Each folding arm of a spraying drone is locked by a lever and a hooped jaw. This part carries their pivots on the frame side of the joint. Positions are in mm from the arm's axis, x toward the hinge and y up.
1. It is clamped between the frame's corner and a flange ring by four M6 screws on a 50 mm circle, at 45 degrees. The ring's 35.9 mm spigot passes through it.
2. Jaw pivot: 12 mm pin at (52, -56).
3. Lever pivot: 13 mm spigot at (24, 56.2). It takes 2.5 kN, roughly along x, 12.5 mm in front of the part's face.
4. Index plunger, M10 x 1, at (68, 42); M5 sensor at (36.3, 28.3).
5. The hinge's tongue passes at x = 44.5 to 59, within 11 mm of y = 0.
6. Left and right arms are mirrored; one part should serve both.
7. 2,000 a year, outdoors, in spray.

All the interfaces are holes square to one plane, so a flat plate does the job. I cut it by water jet from 10 mm 7075-T6, since a laser's heat leaves fine cracks in this alloy's edges, then drill, ream and tap the small holes. Every hole goes right through, so the plate can be turned over for the other side. Bare 7075 pits in spray, so the finished plate is anodised; the reamed holes allow for the layer.

The body is a disc of 46 mm radius round the spigot. It is cut flat at x = 38, which leaves 6.5 mm to the passing tongue. Three ears reach out to the pivots and the plunger, 28, 25 and 18 mm wide.

The lever's pull sets the thickness. It acts 12.5 + 5 = 17.5 mm from the plate's middle and twists the ear with 2.5 kN x 17.5 mm = 44 N m. On 25 x 10 mm that is about 68 MPa of shear, which 7075 bears easily. The pivots' holes are reamed, since a pin with play would rock as the arm shakes and wear its hole.

CAD program (CadQuery, mm):

```python
"""Lock plate."""

import math
import cadquery as cq

CLEAR = {3: 3.4, 4: 4.5, 5: 5.5, 6: 6.6, 8: 9, 12: 12.5}
NECK_BORE = 36
FLANGE_R = 42
PLATE_T = 10
RING_PCD = 50
JAW_PIVOT = (52, -56)
LEVER_PIVOT = (24, 55)
HANDLE, TOE_ANGLE = [(68, 42), (98, 24)], 38
JAW_PIN_D = 12
ECCENTRIC_SPIGOT = 13
ECCENTRIC_THROW = 1.2
ECCENTRIC_SCREW = (LEVER_PIVOT[0], LEVER_PIVOT[1] + ECCENTRIC_THROW)
SAFETY_AT = HANDLE[0]
SAFETY_D = 10


def polar(radius, degrees):
    return radius * math.cos(math.radians(degrees)), radius * math.sin(math.radians(degrees))


def drilled(plate, places, d):
    """Plain holes through the plate from its top."""
    return plate.faces(">Z").workplane(origin=(0, 0, PLATE_T)).pushPoints(places).hole(d)


RING_SCREWS = [polar(RING_PCD / 2, a) for a in (45, 135, 225, 315)]
TOE = polar(FLANGE_R + 4, TOE_ANGLE)


def make_lock_plate():
    """The jaw's and the lever's pivots stand in reamed holes through it; retaining compound keeps the jaw's from fretting."""
    plate = cq.Workplane("XY").circle(46).extrude(PLATE_T)
    plate = plate.cut(cq.Workplane("XY").center(38 + 20, 0).rect(40, 100).extrude(PLATE_T))
    for root, end, width in (((20, -24), JAW_PIVOT, 28), ((15, 32), ECCENTRIC_SCREW, 25), ((26, 24), SAFETY_AT, 18)):
        plate = plate.union(bar(root, end, width))
    # the kinks lie on the disc's rim, the bars' round ends well outside it
    plate = plate.edges("|Z").filter(lambda e: math.hypot(e.Center().x, e.Center().y) < 50).fillet(4)

    plate = drilled(plate, [(0, 0)], NECK_BORE + 0.3)
    plate = drilled(plate, RING_SCREWS, CLEAR[6])
    for spot, d in ((JAW_PIVOT, JAW_PIN_D), (ECCENTRIC_SCREW, ECCENTRIC_SPIGOT), (SAFETY_AT, SAFETY_D), (TOE, 5)):
        plate = drilled(plate, [spot], d)
    return plate


def bar(a, b, width):
    dx, dy = b[0] - a[0], b[1] - a[1]
    return (
        cq.Workplane("XY")
        .center((a[0] + b[0]) / 2, (a[1] + b[1]) / 2)
        .slot2D(math.hypot(dx, dy) + width, width, math.degrees(math.atan2(dy, dx)))
        .extrude(PLATE_T)
    )


result = make_lock_plate()
```
